A three-phase dry transformer has a core of three upright limbs between two yokes. This is the limb at either end of the row.

- Carry the flux for 15.4 V a turn at 50 Hz, all year, with at most 0.4 kW of loss.
- The upper yoke's top lies 1,217.85 mm above the lower yoke's underside. Both yokes are stacks of flat sheets 140, 120 and 100 mm wide, out to depths of 170, 270 and 352 mm, flush at their backs.
- Their ends are mitred at 45°, from the outer back corner to the inside corner between limb and yoke. That back corner lies half a sheet's width outward of the limb's axis. The mitres are staggered in five places, 4 mm apart.
- Insulating boards lie 176 mm in front of and behind the axis.
- The coil round the limb has a bore of 202 x 414 mm, corners R28, and runs at up to 140 °C.
- Separate plates carry the lifting load.
- 600 a year.

The loss limit decides the material: grain-oriented steel strip, 0.27 mm thick, sheared, stacked and painted. The stack is 440 cm² gross, about 425 cm² of it steel, so it runs at 15.4 / (4.44 x 50 x 0.0425) = 1.63 T. About 354 kg at 1.1 W/kg loses 390 W.

The strips are 140, 120 and 100 wide, like the yokes', so each meets a yoke strip of its own width. This steel carries flux well only along its grain, and the 45° ends let the flux turn the corner with little travel across it. Unshifted, every width has a long edge of 1,217.85; the short edges are 937.85, 977.85 and 1,017.85.

The strips are shifted lengthwise by -8, -4, 0, 4 and 8, in books of two strips, about 0.56 mm thick, and the five shifts repeat through every packet. Where neighbouring strips differ in shift, their gaps at the joint don't line up, and flux can pass each one through the strips beside it. With only one book to each shift, the books would be 8.2 to 17 mm thick, about 30 to 60 strips. Inside such a book the gaps would line up, so most of the flux would have to jump them, which costs magnetizing current, noise and some loss; the 10 W in hand couldn't be counted on. Thin books still leave the joints some loss of their own. But 1.1 W/kg is the steel's loss at 1.7 T, and loss rises at least as the square of the flux density: at 1.63 T it is at most 1.1 x (1.63 / 1.7)² = 1.01 W/kg, or 358 W, which leaves 42 W for the joints.

The designers of the yokes and the middle limb are asked for the same books: 152, 89 and 73 on each side of the stack's middle, from the widest strips to the narrowest, with the five shifts repeated, and begun afresh in each packet. In this limb they run outward from -8 to 8 toward -y, and from 8 to -8 toward +y, so that it also fits the other end of the row, turned half round. Tips that would stand out past a yoke's back are cropped flush, as the yokes' backs must be. There are no bolt holes, which would crowd the flux beside them.

CAD program (build123d, mm):

```python
"""Outer limb. The origin lies on its axis, 70 above the lower yoke's underside; +x points outward, to the long edge, and +z up."""

from build123d import *

INCH = 25.4
SIDES = (-1, 1)
PACKETS = ((140, 170), (120, 270), (100, 352))  # strip width, stack over that step
LAPS = (-8, -4, 0, 4, 8)  # step-lap: how far each book of strips is shifted along its length
BOOK_T = 0.56  # two strips; the laps repeat through every packet, so that flux can pass each gap through the strips beside it
LIMB_W, (YOKE_FACE, STACK) = PACKETS[0][0], PACKETS[-1]
FLANGE = 2.25 * INCH
CLAMP_H = 6.25 * INCH
LOWER_Z = FLANGE + CLAMP_H / 2
UPPER_UNDERSIDE = 1175
UPPER_Z = UPPER_UNDERSIDE + CLAMP_H / 2
LOWER_YOKE_Z, UPPER_YOKE_Z = LOWER_Z + (LIMB_W - YOKE_FACE) / 2, UPPER_Z - (LIMB_W - YOKE_FACE) / 2  # the middle of the widest packet
YOKE_SPAN = UPPER_YOKE_Z - LOWER_YOKE_Z
books = []  # the y of each book's two faces, how far its edges lie inside the widest strips', and its shift
for (width, depth), (_, within) in zip(PACKETS, ((0, 0), *PACKETS)):
    count = round((depth - within) / 2 / BOOK_T)
    faces = [within / 2 + (depth - within) / 2 * k / count for k in range(count + 1)]
    for k in range(count):
        inset, lap = (LIMB_W - width) / 2, LAPS[k % len(LAPS)]
        books += [(-faces[k + 1], -faces[k], inset, lap), (faces[k], faces[k + 1], inset, -lap)]
books.sort()

with BuildPart() as stack:
    with BuildSketch(Plane.XY.offset(-LIMB_W / 2)):
        for packet in PACKETS:
            Rectangle(*packet)
    extrude(amount=YOKE_SPAN + LIMB_W)  # from back to back of the yokes, so that the tips are cropped
    # One slanting staircase cuts the mitres of all the books at each end
    for end, yoke_z in zip(SIDES, (0, YOKE_SPAN)):
        steps = [(y, yoke_z + end * (inset - LIMB_W) + lap) for *faces, inset, lap in books for y in faces]
        with BuildSketch(Plane.YZ.offset(-LIMB_W)):
            Polygon(*steps, *[(-s * STACK / 2, yoke_z + end * LIMB_W) for s in SIDES], align=None)
        extrude(amount=3 * LIMB_W, dir=(1, 0, end), clean=False, mode=Mode.SUBTRACT)

result = stack.part
```
